- Carries the turning upper part of a pan-tilt camera, about 2.5 kg, on a vehicle that bumps over kerbs. It turns endlessly.
- Datum: the camera foot's underside, z up; x and y from the pan axis.
- Bearings: two 6804, bore 20, at z = 60 to 67 and 70 to 77. Only their inner rings, up to 23.8 across, may be touched.
- Belt pulley, bore 20: z = 43 to 59, pushed on from below.
- Slip ring: its 6 mm rotor comes up the axis to z = 46 and is bedded in soft silicone. Its leads go on upward, and the bore is potted round them.
- Fixed motor plate below the spindle: its top is at z = 40.
- Two cheeks stand at z = 83, with M3 threads at x = −22 and 2, y = ±37.5. They carry the tilt axis at z = 180.
- Covers, 62 inside radius, with screw bosses that reach in to a radius of 54.2: four radial M3 screws at z = 80.5, 30° either side of the x axis.
- Home sensor: face at z = 77, (20, 20); it reads a 6 x 3 magnet.
- Torque 0.65 N m. 40 a year.

The cheeks need a platform square to the pan axis, so journal and platform are one piece, turned from 6061-T6.

The platform is 108 mm across and 5 mm thick, from z = 78 to 83. That is just enough for M3 threads in its rim and leaves 1 mm to the home sensor. A pocket in its underside takes the magnet.

A 23.5 mm shoulder rests on the upper bearing's inner ring only. Below it the journal is 19.98 mm, so bearings and pulley slide on from below; it ends at z = 41.

The leads need room, so a 12 mm bore runs down from the top for 33 mm. It then narrows to 6.2 mm to hold the slip ring's rotor. The wall is 4 mm. A 3 g bump on 2.5 kg, 112 mm above the bearings, gives 8.2 N m and about 12 MPa there.

The part in OpenSCAD (millimetres):

```openscad
// Pan spindle.

$fn = 192;

PITCH = 0.5;  // thread pitch of M3
CORE = 2.5;  // tap drill of M3
CLEAR = 3.4;  // clearance hole of M3
BEARING_BORE = 20;  // 6804
POINT = 140;  // drills' point angle
EDGE = 0.5;  // lead-in chamfers
SLIP = -0.02;
PAN_BOSS_Z = [60, 77];
PLATFORM_D = 108;
PLATFORM_Z = [78, 83];
SPINDLE_END = 41;
SPINDLE_BORE = 12;
SPINDLE_DEPTH = 33;
SPINDLE_SHOULDER_D = 23.5;
SLIP_ROTOR_D = 6;
PAN_HOME = [20, 20];
MAGNET = [6, 3];
SMALL_THREAD = 7;
CHEEK_Y = 34.5;
CHEEK_T = 6;
CHEEK_SCREWS = [-22, 2];
COVER_SCREWS = [-30, 30];
eps = 0.01;

d = BEARING_BORE + SLIP;
low = PLATFORM_Z[0];
high = PLATFORM_Z[1];

module barrel(d, z0, z1) {
    translate([0, 0, min(z0, z1)])
        cylinder(d = d, h = abs(z1 - z0));
}

// A blind hole down from the origin, with the drill's point.
module drilled(d, depth) {
    rotate_extrude()
        polygon([
            [0, -depth - d / 2 / tan(POINT / 2)],
            [d / 2, -depth],
            [d / 2, eps],
            [0, eps]
        ]);
}

function tap_drill_depth(depth) = depth + 2.5 * PITCH;

module tapped(d, depth) {
    barrel(d, eps, -depth);
    drilled(CORE, tap_drill_depth(depth));
}

module cover_screw(angle) {
    rotate([0, 0, angle])
        translate([PLATFORM_D / 2, 0, (low + high) / 2])
            rotate([0, 90, 0])
                children();
}

module body() {
    rotate_extrude()
        polygon([
            [0, SPINDLE_END],
            [d / 2 - EDGE, SPINDLE_END],
            [d / 2, SPINDLE_END + EDGE],
            [d / 2, PAN_BOSS_Z[1]],
            [SPINDLE_SHOULDER_D / 2, PAN_BOSS_Z[1]],
            [SPINDLE_SHOULDER_D / 2, low],
            [PLATFORM_D / 2, low],
            [PLATFORM_D / 2, high],
            [0, high]
        ]);
}

difference() {
    body();

    barrel(SLIP_ROTOR_D + 0.2, SPINDLE_END - eps, high + eps);
    translate([0, 0, high])
        drilled(SPINDLE_BORE, SPINDLE_DEPTH);

    for (x = CHEEK_SCREWS, s = [-1, 1])
        translate([x, s * (CHEEK_Y + CHEEK_T / 2), 0])
            barrel(CLEAR, low - eps, high + eps);

    translate(PAN_HOME)
        barrel(MAGNET[0] + 0.1, low - eps, low + MAGNET[1]);

    for (a = COVER_SCREWS, half = [0, 180])
        cover_screw(a + half)
            tapped(3, SMALL_THREAD);
}
```
